Three of these connect a rover to its slide-on 18 V battery. Datum: the bay's front wall and floor; x forward, z up, mm.

- The battery slides forward onto them. Each sprung fork grips at x -37 to -35, from z 16 to 20.7, and is 0.8 open at rest. The slot round it is 3.6 wide, ends at x -46, and is open up to z 22.7.
- A plastic base holds the blade between x -29 and -13. It can be slotted down to z 8, and a cover closes it at z 19.
- From x -13 to -3 lies an open well, where a lead of up to 2.6 mm over its insulation is soldered on.
- The fork's friction pushes and pulls at every battery change.
- Current: up to 15 A, the fuse's rating.
- Damp air. 300 a year.

Contact, anchor and solder tag all lie in one plane, so the blade can be a flat profile cut from sheet with no bends. I use 1 mm C260 brass, which spreads the 0.8 mm fork by 0.2 mm and so gives it its grip. Tin keeps the surface solderable and slows tarnish.

The front part is 6.7 mm high and covers the fork's whole height with 1 mm to spare at each edge. Its tip is ground on both faces at 20 degrees to about 0.2 mm, so it enters the fork instead of butting against it.

A foot, 8 mm long and 6 mm deep, drops into the base and takes the push and pull; the cover keeps it down. The neck behind the contact is 3.7 mm high, so 15 A is 4 A/mm². The tail has a 2 mm hole, through which the lead is hooked before soldering.

CAD program (build123d, mm):

```python
"""Contact blade, drawn lying flat: y is the brief's height z, and the thickness runs along z."""

import math
from build123d import *

GAP = 0.3  # clearance to the plastic pieces round the blade
DOCK_FLOOR = 14
DOCK_LEDGE = 19
RAIL_T = 7
TERMINAL_X = -29
BLADE_T = 1
BLADE_TIP = -42
BEVEL, BEVEL_ANGLE = 0.4, 20  # on both sides of a blade's tip
ANCHOR_X = -24
ANCHOR_L = 8
ANCHOR_Z = 9
WELL_X = -13
TAIL_HOLE = (-9, 16.5)
PACK_Z = DOCK_LEDGE + RAIL_T + GAP
CUT = Mode.SUBTRACT
BLADE_LOW, BLADE_HIGH = DOCK_FLOOR + 1, DOCK_LEDGE - GAP
BLADE_OUTLINE = [(BLADE_TIP, BLADE_LOW + 2), (BLADE_TIP + 2, BLADE_LOW), (ANCHOR_X, BLADE_LOW), (ANCHOR_X, ANCHOR_Z), (ANCHOR_X + ANCHOR_L, ANCHOR_Z),
                 (ANCHOR_X + ANCHOR_L, BLADE_LOW), (WELL_X + 1, BLADE_LOW), (WELL_X + 1, BLADE_LOW - 1), (TAIL_HOLE[0] + 3, BLADE_LOW - 1), (TAIL_HOLE[0] + 3, BLADE_HIGH),
                 (TERMINAL_X - GAP, BLADE_HIGH), (TERMINAL_X - GAP, BLADE_HIGH + 3), (BLADE_TIP + 2, BLADE_HIGH + 3), (BLADE_TIP, BLADE_HIGH + 1)]
TAIL_HOLE_D = 2

with BuildPart() as blade:
    with BuildSketch():
        Polygon(*BLADE_OUTLINE, align=None)
        with Locations(TAIL_HOLE):
            Circle(TAIL_HOLE_D / 2, mode=CUT)
    extrude(amount=BLADE_T)
    run = BEVEL / math.tan(math.radians(BEVEL_ANGLE))
    with BuildSketch(Plane.XZ):
        Polygon((BLADE_TIP, 0), (BLADE_TIP + run, 0), (BLADE_TIP, BEVEL), align=None)
        Polygon((BLADE_TIP, BLADE_T), (BLADE_TIP, BLADE_T - BEVEL), (BLADE_TIP + run, BLADE_T), align=None)
    extrude(amount=-PACK_Z, mode=CUT)

result = blade.part
```
